This part holds the glass measuring cell of a density meter still, and at an even 10 to 40 °C. About 2 g swings inside the glass. 150 a year.

Datum: cell axis x, y to the rear, z up.
- Glass: jacket 14 mm, x = -43 to 53; root 20 mm, to its ground end at x = 68.
- Below: two heat-sink ribs 8 mm wide at y = ±13, tops at z = -14, M3 threads at x = -38 and 28, for 20 mm screws.
- Ports and view are tilted 18.5° about x, rising to the rear. A port keeper needs M3 threads in the end face, 15 mm either side of the axis along that tilt. The view is 38 mm long, centred at x = -4.
- A piezo ring, 8 × 4.5 × 2.5 mm, clamped with 500 N, must rock the root.
- 3 mm emitter and detector face each other at x = -30.5, z = 2.5. A 3 mm lamp, 3.8 mm across its flange, sits inside the block and shines from below at x = 7.
- Room: roof 14 mm above the axis, square to the tilt; fan at x = -50.

Mass and heat conduction are wanted in one piece, so it is free-cutting brass, milled from bar and bored. At 113 × 36 mm it weighs 0.69 kg, some 350 times what swings.

The top is milled at the 18.5° tilt, 12 mm from the axis, which leaves 2 mm to the roof. The 14.5 mm bore gives the jacket 0.25 mm all round for heat-conducting paste. Only the root is held, in a 20.1 mm seat 15 mm deep.

A 2.5 mm slot from below leaves a 4 mm web under the top. The piezo ring sits in this slot about 23 mm from the web's middle, so its small stroke rocks the whole root end and nothing presses on the glass but the seat. An M4 screw from the end face clamps it.

The rib screws' heads are sunk to z = 0, so 20 mm screws enter the ribs by 6 mm. The 38 × 9 mm window and the lamp's hole both reach the axis.

The model, in OpenSCAD:

```openscad
/* Counter mass. Also the thermostat's block; x is the cell's axis. Heat-conducting paste beds the jacket, but for window, lamp and beam.
After the exciter has been clamped, the root is glued flush with the end face and cured at 40 C, so that the brass only ever presses on the glass. */

$fn = 96;
EPS = 0.01;

function pitch(d) = lookup(d, [[3, 0.5], [4, 0.7], [5, 0.8], [6, 1], [8, 1.25]]);
function clear(d) = lookup(d, [[3, 3.4], [4, 4.5]]);

function corners(x, y, at = [0, 0]) = [for (i = [-1, 1], j = [-1, 1]) [at[0] + i * x, at[1] + j * y]];

HEAD_TILT = 18.5;
SLIT = [38, 11];
SLIT_AT = [-4, -14];
JACKET_D = 14;
ROOT_D = 20;
ROOT_X = 53;
ROOT_END = 68;
UTUBE_D = 3;
UTUBE_HALF = 3;
NOZZLE_SCREWS = [[-15, 0], [15, 0]];
// its underside and its slanted top, from the cell's axis
MASS_FROM = -45;
MASS_W = 36;
MASS_DROP = 14;
MASS_TOP = 12;
MASS_BORE = JACKET_D + 0.5;
MASS_WINDOW = [SLIT[0], 9];
WINDOW_R = 3.2;
RIB_Y = 13;
MASS_SCREWS = corners(33, RIB_Y, [-5, 0]);
MASS_SINK = 6.5;
// a screw clamps the ring with 500 N in a slot, and it rocks the cell's root about the web
PIEZO = [8, 4.5, 2.5];
PIEZO_X = 47.5;
PIEZO_AT = [11.5, -9.5];
PIEZO_SCREW_L = 30;
WEB = 4;
PICKUP_X = -30.5;
DIODE = [3, 3.8];  // a diode's body and its flange
// it lights the U-tube from behind, beyond the probe's tip; its leads leave between two fins
LAMP_X = 7;
LAMP_DROP = 11;
BEAM = UTUBE_HALF * sin(HEAD_TILT) + UTUBE_D / 2;  // the light passes over the rear leg, which shades half of it at rest

MASS_KEEPER = [for (s = NOZZLE_SCREWS)
    [s[0] * cos(HEAD_TILT) - s[1] * sin(HEAD_TILT), s[0] * sin(HEAD_TILT) + s[1] * cos(HEAD_TILT)]];
PIEZO_GRIP = ROOT_END - PIEZO_X;
PIEZO_THREAD = PIEZO_SCREW_L - PIEZO_GRIP + 1.5;
KEEPER_THREAD = 7;

function top_at(y) = MASS_TOP / cos(HEAD_TILT) + y * tan(HEAD_TILT);

module bore(d, depth) {
    translate([0, 0, -depth]) cylinder(d = d, h = depth + EPS);
}

// A blind thread, drilled three pitches deeper.
module tapped(d, depth) {
    bore(d, depth);
    bore(d - pitch(d), depth + 3 * pitch(d));
}

module on_side(y, z, x = ROOT_END) {
    translate([x, y, z]) rotate([0, 90, 0]) children();
}

module slant() {
    rotate([HEAD_TILT, 0, 0]) children();
}

module section() {
    difference() {
        polygon([
            [-MASS_W / 2, -MASS_DROP],
            [MASS_W / 2, -MASS_DROP],
            [MASS_W / 2, top_at(MASS_W / 2)],
            [-MASS_W / 2, top_at(-MASS_W / 2)]
        ]);
        circle(d = MASS_BORE);
    }
}

module mass() {
    difference() {
        translate([MASS_FROM, 0, 0]) rotate([90, 0, 90])
            linear_extrude(ROOT_END - MASS_FROM) section();

        on_side(0, 0) bore(ROOT_D + 0.1, ROOT_END - ROOT_X);

        slant() translate([PIEZO_X, -MASS_W, MASS_TOP - WEB - MASS_W])
            cube([PIEZO[2], 2 * MASS_W, MASS_W]);

        on_side(PIEZO_AT[0], PIEZO_AT[1]) {
            bore(clear(4), PIEZO_GRIP - EPS);
            tapped(4, PIEZO_GRIP + PIEZO_THREAD);
        }

        for (p = MASS_KEEPER)
            on_side(p[0], p[1]) tapped(3, KEEPER_THREAD);

        slant() translate([SLIT_AT[0], 0, 0])
            linear_extrude(MASS_TOP + EPS)
                offset(r = WINDOW_R)
                    square([MASS_WINDOW[0] - 2 * WINDOW_R, MASS_WINDOW[1] - 2 * WINDOW_R], center = true);

        for (p = MASS_SCREWS)
            translate([p[0], p[1], 0]) {
                bore(clear(3), MASS_DROP + EPS);
                cylinder(d = MASS_SINK, h = MASS_W);
            }

        // emitter and detector face each other
        translate([PICKUP_X, 0, BEAM]) rotate([90, 0, 0])
            cylinder(d = DIODE[0] + 0.1, h = MASS_W + 2 * EPS, center = true);

        slant() translate([LAMP_X, 0, -2 * LAMP_DROP])
            cylinder(d = DIODE[1] + 0.1, h = 2 * LAMP_DROP);
    }
}

mass();
```
